Background: a metal carrier sits between two small vacuum flanges, and this ring round it makes the joint tight against both flange faces.

What it has to do, measured from the carrier's axis and middle plane:

- Sit in a hollow round the carrier: root 18.5 mm across on the middle plane, arc radius 2.5 mm, rims 19.5 mm across.
- Hold itself there without glue, and go on and off by hand.
- Seal on flat faces 30 mm across, which close until they stop at ±1.95 mm.
- Need no more than 500 N to close.
- Lie within the 30 mm faces before clamping.
- Leak less than 10⁻⁸ mbar l/s of helium, from -15 to 150 °C, in dry air, nitrogen, argon and helium.

The shop can pay for one dedicated tool. Yearly need: 50,000.

The stop gap of 3.9 mm settles the cord. At 5 mm, thinned to about 4.95 mm once stretched on, it is squeezed by 21%. A 4 mm cord would have at most 0.1 mm of squeeze, and a 6 mm one would need over 1,000 N. For 5 mm the estimate is about 320 N with a rubber modulus of 7 MPa, still to be tested.

The free bore is 18 mm. On the 18.5 mm root it stays stretched by 2.8%, which holds it in the hollow, and it passes the 19.5 mm rim at 8%. Fitted, it measures 28.4 mm across, inside the flange faces.

FKM withstands 150 °C and passes less helium than silicone. The ring is compression-moulded at its free size in a two-plate mould. The round section lets the mould part on the equator, so flash forms at the inner and outer edges and the two sealing crowns stay smooth. There is no gate to leave a mark.

The ring misses the leak limit in helium. FKM passes about 1.3 × 10⁻⁷ cm³ cm/(cm² s bar) at room temperature; through 2.9 cm² of squeezed cord, some 0.5 cm thick, 1 bar of helium against vacuum gives about 7.5 × 10⁻⁷ mbar l/s, 75 times the limit, and more when hot. In air, with 5 ppm of helium, it is only about 4 × 10⁻¹². A joint that stands in helium needs a metal edge seal and its stronger clamp instead, which will not close within 500 N, so neither seal meets both needs. The lead engineer has to choose before the mould is ordered: hold to the 500 N and this ring, and keep the joint out of standing helium, or allow the stronger clamp and have a metal edge seal drawn. The model below is the rubber O-ring, which suits only the first choice.

The part in CadQuery (millimetres):

```python
"""O-ring. Seal, squeezed 21% when the flanges stop 3.9 mm apart; origin at its middle."""

import cadquery as cq

ORING_BORE, CORD_D = 18, 5  # ISO 2861 KF16 O-ring, free size

# Free size as moulded, 0.25 a side into the seat, which stretches it to 28.4 across
o_ring = (
    cq.Workplane("XZ")
    .center((ORING_BORE + CORD_D) / 2, 0)
    .circle(CORD_D / 2)
    .revolve(360, (-(ORING_BORE + CORD_D) / 2, 0, 0), (-(ORING_BORE + CORD_D) / 2, 1, 0))
)

result = o_ring
```
